Four brackets hold a drone's landing legs under its body, and a bent leg must be replaceable on its own. The origin is where the leg's axis meets the flat underside of the plastic floor; y points outward. The leg is a 16 mm aluminium tube that leans outward 20 degrees going down, and its top end stops 9 mm from the origin along its axis. The floor is 2.5 mm thick and has four holes for M3 x 8 screws put in from above, at x = ±15.5 and y = -4 and 8. A neighbouring bracket stands at y = -12. In a hard landing 88 N comes up at the foot, 138 mm outboard. The legs are tied together lower down, but assume the worst, that the tie gives no help. Mud and rain are normal; 4,000 a year.

Unaided, the leg brings 88 x 138 = 12 N·m to the floor. A wide flange, 42 x 25 mm, spreads that over the plastic and ends 0.5 mm short of the neighbour. It is 5.5 mm thick, just what an M3 x 8 screw has left after the floor. Tipping about the flange's outer edge, it pulls the inner screws with about 290 N each.

Die casting in A380 builds in the 20 degree lean, so nothing has to be bent or welded. The socket is 21 mm outside and 48 mm long, and is bored 16.1 mm over 39 mm after casting, because a drafted hole would grip the tube at one end only. It is cored from above as well, which avoids a thick lump under the flange.

A 1.5 mm slit on the outer side and one M3 pinch screw near the mouth clamp the tube. Loosening that screw frees the top of a bent leg while the bracket stays on the body.

CAD program (FreeCAD, mm):

```python
"""Leg socket. The origin is the brief's, but z runs up along the leg, so the floor's underside lies 20 degrees off XY."""

import math
import FreeCAD as App
import Part
from FreeCAD import Vector

DRAFT = 1.5  # of the bore as cast
STOCK = 0.4
M3_CLEAR = 3.4
LUG_R = 4.5
LUG_HALF = 7
LUG_SEAT = 6.2
SLIT_W = 1.5
SLIT_SAW = 40
SPLAY = 20
LEG_SOCKET_D, LEG_SOCKET_L, LEG_SOCKET_FLOOR, LEG_SEAT = 21, 48, -9, 16.1
LEG_FLANGE, LEG_FLANGE_Y, LEG_FLANGE_T = (42, 25), 1, 5.5
LEG_SCREWS = tuple((x, y) for x in (-15.5, 15.5) for y in (-4, 8))
LEG_LUG_Y, LEG_LUG_Z, LEG_SLIT_Y, LEG_SLIT_END = 13, -42, 26, -36
X_DIR = Vector(1, 0, 0)
LEG_LEVEL = App.Placement(Vector(0, 0, 0), App.Rotation(X_DIR, -SPLAY)).toMatrix()  # the level, in a leg's frame


def slope(degrees):
    return math.tan(math.radians(degrees))


def slot_wire(a, b, radius):
    """A slot across x, round the centres a and b."""
    along = (b - a).normalize() * radius
    side = X_DIR.cross(along)
    return Part.Wire([
        Part.Arc(a + side, a - along, a - side).toShape(),
        Part.LineSegment(a - side, b - side).toShape(),
        Part.Arc(b - side, b + along, b + side).toShape(),
        Part.LineSegment(b + side, a + side).toShape(),
    ])


def flange_wire(x):
    inset = abs(x) * slope(1.2)
    y0 = LEG_FLANGE_Y - LEG_FLANGE[1] / 2 + inset
    y1 = LEG_FLANGE_Y + LEG_FLANGE[1] / 2 - inset
    z0 = -LEG_FLANGE_T - 0.2 + inset
    z1 = LEG_FLANGE_T - 0.2 - inset
    return Part.makePolygon([
        Vector(x, y0, z0), Vector(x, y1, z0), Vector(x, y1, z1), Vector(x, y0, z1), Vector(x, y0, z0),
    ])


def lug_wire(x):
    return slot_wire(
        Vector(x, LEG_LUG_Y - 8, LEG_LUG_Z),
        Vector(x, LEG_LUG_Y, LEG_LUG_Z),
        LUG_R - abs(x) * slope(2),
    )


def leg_socket_form():
    socket = Part.makeCylinder(LEG_SOCKET_D / 2, LEG_SOCKET_L + 6, Vector(0, 0, -LEG_SOCKET_L))
    half = LEG_FLANGE[0] / 2
    flange = Part.makeLoft([flange_wire(x) for x in (-half, 0, half)], True, True)
    socket = socket.fuse(flange.transformed(LEG_LEVEL))
    above = Part.makeBox(100, 100, 50, Vector(-50, -50, 0))
    socket = socket.cut(above.transformed(LEG_LEVEL))
    half = LUG_HALF - 0.4
    lug = Part.makeLoft([lug_wire(x) for x in (-half, 0, half)], True, True)
    return socket.fuse(lug).removeSplitter()


def leg_socket_cores(reach=1):
    """The cored bore from below, and the relief from above that meets it."""
    floor, length = LEG_SOCKET_FLOOR - STOCK, LEG_SOCKET_L + LEG_SOCKET_FLOOR - STOCK + reach
    lower = Part.makeCone(6.7 + length * slope(DRAFT), 6.7, length, Vector(0, 0, floor - length))
    upper = Part.makeCone(6, 6 + 16 * slope(3), 16, Vector(0, 0, floor))
    return lower, upper


def leg_socket_casting():
    socket = leg_socket_form()
    for core in leg_socket_cores():
        socket = socket.cut(core)
    return socket


socket = leg_socket_casting()

# Seat for the leg, with a 90 degree countersink at its mouth
mouth = Vector(0, 0, -LEG_SOCKET_L)
sink_r = LEG_SEAT / 2 + 0.5
cutters = [
    Part.makeCylinder(LEG_SEAT / 2, LEG_SOCKET_L + LEG_SOCKET_FLOOR, mouth),
    Part.makeCone(sink_r, 0, sink_r, mouth),
]

# Screw holes, square to the level
depth = LEG_FLANGE_T + 2
for x, y in LEG_SCREWS:
    cutters.append(Part.makeCylinder(1.5, depth, Vector(x, y, -depth)).transformed(LEG_LEVEL))

# Clamp screw through the lug
cutters += [
    Part.makeCylinder(1.5, 4 * LUG_HALF, Vector(-2 * LUG_HALF, LEG_LUG_Y, LEG_LUG_Z), X_DIR),
    Part.makeCylinder(M3_CLEAR / 2, 2 * LUG_HALF, Vector(0, LEG_LUG_Y, LEG_LUG_Z), X_DIR),
    Part.makeCylinder(3, LUG_HALF, Vector(LUG_SEAT, LEG_LUG_Y, LEG_LUG_Z), X_DIR),
]

# Slit
slit = slot_wire(
    Vector(-SLIT_W / 2, LEG_SLIT_Y, LEG_SLIT_END - SLIT_SAW),
    Vector(-SLIT_W / 2, LEG_SLIT_Y, LEG_SLIT_END),
    SLIT_SAW / 2,
)
cutters.append(Part.Face(slit).extrude(Vector(SLIT_W, 0, 0)))

for cutter in cutters:
    socket = socket.cut(cutter)

result = socket.removeSplitter()
Part.show(result)
```
